This shaft carries the rotor and encoder disc of a 400 W servo motor. Positions are from the mounting face, plus toward the driven machine.

- Output: 14 h6, tip at +30, key 5 x 5 x 20 flush with the tip, M4 thread 15 deep.
- Bearings: 15 x 11 wide, from -15 to -4; 10 x 8 wide, from -85 to -77.
- Lip seal for 15 mm, from -2.6 to +2.4; fixed plate up to +2.8.
- Rotor core, bored 15 H7, from -68.5 to -22, with a 1.5 mm ring at each end.
- Encoder hub: 8 mm bore, stopping at -89.5, its pocket ending at -95.3, held by an M3 screw that reaches -88.8.
- Loads: 245 N radial at +20, 74 N axial either way, 4.45 N m, 6,000 rpm.
- The front bearing takes the axial load.
- 50,000 a year.

Every seat must run true to the others, so the shaft is turned from C45 bar and its seats are ground. C45 also lets the seal track be hardened.

One collar, 19.5 mm across, does two jobs: the front bearing stops on its front and the rotor's ring on its rear. Core and rings go on from the rear, over steps that only get smaller. A 14.3 mm groove ahead of the front bearing takes a circlip for thrust the other way. Bending there is 32 × 245 × 24.1 / (π × 14.3³) = 21 MPa, low for C45.

The core's seat is drawn at 15.03 mm for a press fit. The seal track is 14.98 mm, so the bearing passes without scoring it. The track ends at +3, and a short cone down to 14 mm stops a hub clear of the fixed plate. The encoder's stub is 7.99 mm and ends 0.3 mm short of the hub's floor, so the hub seats on the shoulder.

CAD program (build123d, mm):

```python
"""Shaft."""

import functools
import math
from build123d import *

PILOT_H = 3
EDGE = 0.3  # edge break and lead-in
FRONT_BEARING, FRONT_BEARING_Z = (15, 35, 11, 21.4), -15
REAR_BEARING, REAR_BEARING_Z = (10, 26, 8, 15.1), -85  # it passes the stator's bore on the finished rotor
NOSE_Z = FRONT_BEARING_Z + FRONT_BEARING[2]
CLIP_T, CLIP_GROOVE_D, CLIP_GROOVE_W = 1, 14.3, 1.1  # circlip DIN 471 15 x 1, ahead of the front inner ring
PRESS = 0.02  # of the key in its P9 keyway
CORE_PRESS = 0.03
BEARING_PRESS = 0.005
SHAFT_D, TIP_Z, TIP_CHAMFER = 14, 30, 0.8
STEP_Z, STEP_LENGTH = PILOT_H, 1.2  # a hub that is pushed home stops on the step, clear of the front plate
KEY_W, KEY_LENGTH, KEYWAY_DEPTH = 5, 20, 3
TIP_THREAD, TIP_THREAD_DEPTH, TIP_SINK = 4, 15, 5.6
TRACK_D = 14.98  # under the seal, so that the front bearing passes without scoring it
COLLAR_D = 19.5
CORE_SEAT_D, CORE_SEAT_Z = 15, -70.5
NECK_D, NECK_Z = 12.5, -74.5
TAIL_D, TAIL_Z, TAIL_LEAD = 9.6, -89.5, 1
STUB_D, STUB_Z, STUB_PLAY = 8, -95, 0.01
HUB_SCREW_D = 3
STUB_THREAD = 7
STACK_FRONT = -22
RING_T = 1.5
PITCH = {2: 0.4, 2.5: 0.45, 3: 0.5, 4: 0.7}
DOWN = (Align.CENTER, Align.CENTER, Align.MAX)


def lean(height, degrees):
    return abs(height) * math.tan(math.radians(degrees))


def drilled(d, thread):
    """Depth of the tap drill under a blind thread."""
    return thread + 2 * PITCH[d]


def half_section(*points):
    """A section of (radius, z) points, to be revolved about z."""
    with BuildSketch(Plane.XZ) as section:
        Polygon(*points, align=None)
    return section.sketch


@functools.cache
def tapped_hole(d, thread):
    """A blind tapped hole from z = 0 down, with the tap drill's run-on."""
    core, depth = (d - PITCH[d]) / 2, drilled(d, thread)
    with BuildPart() as hole:
        revolve(half_section((0, 0), (d / 2, 0), (d / 2, -thread), (core, -thread), (core, -depth), (0, -depth - lean(core, 20))), Axis.Z)
    return hole.part


def rear_face(x, y, z):
    """A place on a face that looks to the rear."""
    return Plane((x, y, z), x_dir=(1, 0, 0), z_dir=(0, 0, -1))


def shaft_profile():
    """(radius, z) from the tip to the encoder's end."""
    out, front, collar, core = SHAFT_D / 2, (FRONT_BEARING[0] + BEARING_PRESS) / 2, COLLAR_D / 2, (CORE_SEAT_D + CORE_PRESS) / 2
    rear, stub, collar_z = (REAR_BEARING[0] + BEARING_PRESS) / 2, (STUB_D - STUB_PLAY) / 2, STACK_FRONT + RING_T
    rear_z = REAR_BEARING_Z + REAR_BEARING[2]
    return [(out - TIP_CHAMFER, TIP_Z), (out, TIP_Z - TIP_CHAMFER), (out, STEP_Z + STEP_LENGTH), (TRACK_D / 2, STEP_Z), (TRACK_D / 2, NOSE_Z), (front, NOSE_Z), (front, FRONT_BEARING_Z),
            (collar, FRONT_BEARING_Z), (collar, collar_z), (core, collar_z), (core, CORE_SEAT_Z), (NECK_D / 2, NECK_Z), (NECK_D / 2, rear_z),
            (rear, rear_z), (rear, REAR_BEARING_Z), (TAIL_D / 2, REAR_BEARING_Z - TAIL_LEAD), (TAIL_D / 2, TAIL_Z), (stub, TAIL_Z), (stub, STUB_Z + EDGE), (stub - EDGE, STUB_Z)]


with BuildPart() as shaft:
    revolve(half_section((0, TIP_Z), *shaft_profile(), (0, STUB_Z)), Axis.Z)
    with BuildSketch(Plane.XY.offset(NOSE_Z + CLIP_T)):
        Circle(COLLAR_D / 2)
        Circle(CLIP_GROOVE_D / 2, mode=Mode.SUBTRACT)
    extrude(amount=-CLIP_GROOVE_W, mode=Mode.SUBTRACT)
    with Locations((0, 0, TIP_Z)):
        add(tapped_hole(TIP_THREAD, TIP_THREAD_DEPTH), mode=Mode.SUBTRACT)
        Cone(0, TIP_SINK / 2, TIP_SINK / 2, align=DOWN, mode=Mode.SUBTRACT)
    with Locations(rear_face(0, 0, STUB_Z)):
        add(tapped_hole(HUB_SCREW_D, STUB_THREAD), mode=Mode.SUBTRACT)
    with BuildSketch(Plane.YZ.offset(SHAFT_D / 2 - KEYWAY_DEPTH)):
        with Locations((0, TIP_Z)):
            SlotOverall(2 * KEY_LENGTH, KEY_W - PRESS, rotation=90)
    extrude(amount=KEY_W, mode=Mode.SUBTRACT)

result = shaft.part
```
